Your part sits at the tip of an indicator stand's arm and grips the indicator. It must take a 9.525 mm stem, an 8 mm stem in a split bush of 9.5 mm outside diameter, or a 6.5 mm wide, 60° dovetail.

It screws onto an M6 × 1 stud. Measured from the lock washer's outer face, the stud reaches 6.1 mm into your part. The washer is 11.8 mm across, on an 11 mm collar.

One M4 × 0.7 thumbscrew does the gripping. It pushes through a loose spacer, 8 mm across, against your side face. From that face, the screw is plain for 3 mm and then threaded for 8 mm.

An indicator weighs 3 N, and knocks reach 20 N. The grip must open by itself when the screw is slackened, thousands of times, in oil and chips. We make 4,000 stands a year.

One slit serves both grips. The stem's cross hole lies 11.2 mm from the washer, which clears the stud's end by 0.3 mm. The dovetail groove, 6.6 mm wide at its floor, is cut in the far end. A 0.5 mm slit joins them, and the M4 screw crosses it between the two, at 19.1 mm.

The body is 12 mm square with rounded corners, so 1.2 mm of wall remains on each side of the stem. These walls are the springs that bend and reopen the jaws. The near jaw has a 4.5 mm clearance hole; the far one is tapped and meets the screw's thread.

The walls need a high yield, so I use tempered 42CrMo4, turned, milled, reamed, slit and blackened. The narrow slit limits the bending: the jaws meet before they can go further. Even so, closing them empty comes near the yield by estimate, or even past it, and that must be tested. The square's flats take a spanner for tightening on the stud.

CAD program (FreeCAD, mm):

```python
"""Clamp."""

import math
import FreeCAD as App
import Part
from FreeCAD import Vector

EDGE = 0.4
STUD_D = 6
COLLAR_D = 11
CLAMP_L, CLAMP_D, CLAMP_AF, SHANK_L, CONE_L = 24, 14.5, 12, 6, 3.5
STEM_D, STEM_Z = 9.525, 11.2  # 3/8 inch indicator stem, ASME B89.1.10
DOVETAIL_W, DOVETAIL_DEPTH, DOVETAIL_ANGLE = 6.6, 1.8, 60  # for the 6.5 mm standard dovetail of test indicators
SLIT = 0.5
CLAMP_SCREW_Z = 19.1
CLAMP_HOLE = 4.5
THUMB_D = 4

X, Y, Z = Vector(1, 0, 0), Vector(0, 1, 0), Vector(0, 0, 1)

head_z = SHANK_L + CONE_L
shank = Part.makeCylinder(COLLAR_D / 2, SHANK_L)
cone = Part.makeCone(COLLAR_D / 2, CLAMP_D / 2, CONE_L, Vector(0, 0, SHANK_L), Z)
head = Part.makeCylinder(CLAMP_D / 2, CLAMP_L - EDGE - head_z, Vector(0, 0, head_z), Z)
chamfer = Part.makeCone(CLAMP_D / 2, CLAMP_D / 2 - EDGE, EDGE, Vector(0, 0, CLAMP_L - EDGE), Z)
body = shank.multiFuse([cone, head, chamfer]).removeSplitter()
body = body.common(Part.makeBox(CLAMP_AF, CLAMP_AF, CLAMP_L, Vector(-CLAMP_AF / 2, -CLAMP_AF / 2, 0)))

stud_bore = Part.makeCylinder(STUD_D / 2, STEM_Z)
stem_bore = Part.makeCylinder(STEM_D / 2, 2 * CLAMP_AF, Vector(0, -CLAMP_AF, STEM_Z), Y)
slit = Part.makeBox(SLIT, 2 * CLAMP_AF, CLAMP_L, Vector(-SLIT / 2, -CLAMP_AF, STEM_Z))

dovetail_top = DOVETAIL_W - 2 * DOVETAIL_DEPTH / math.tan(math.radians(DOVETAIL_ANGLE))
dovetail_profile = Part.makePolygon([
    Vector(-DOVETAIL_W / 2, CLAMP_AF, CLAMP_L - DOVETAIL_DEPTH),
    Vector(DOVETAIL_W / 2, CLAMP_AF, CLAMP_L - DOVETAIL_DEPTH),
    Vector(dovetail_top / 2, CLAMP_AF, CLAMP_L),
    Vector(-dovetail_top / 2, CLAMP_AF, CLAMP_L),
    Vector(-DOVETAIL_W / 2, CLAMP_AF, CLAMP_L - DOVETAIL_DEPTH),
])
dovetail = Part.Face(dovetail_profile).extrude(Vector(0, -2 * CLAMP_AF, 0))

clearance_hole = Part.makeCylinder(CLAMP_HOLE / 2, CLAMP_AF, Vector(0, 0, CLAMP_SCREW_Z), X)
thumb_hole = Part.makeCylinder(THUMB_D / 2, 2 * CLAMP_AF, Vector(-CLAMP_AF, 0, CLAMP_SCREW_Z), X)

result = body
for tool in (stud_bore, stem_bore, slit, dovetail, clearance_hole, thumb_hole):
    result = result.cut(tool)
result = result.removeSplitter()

Part.show(result)
```
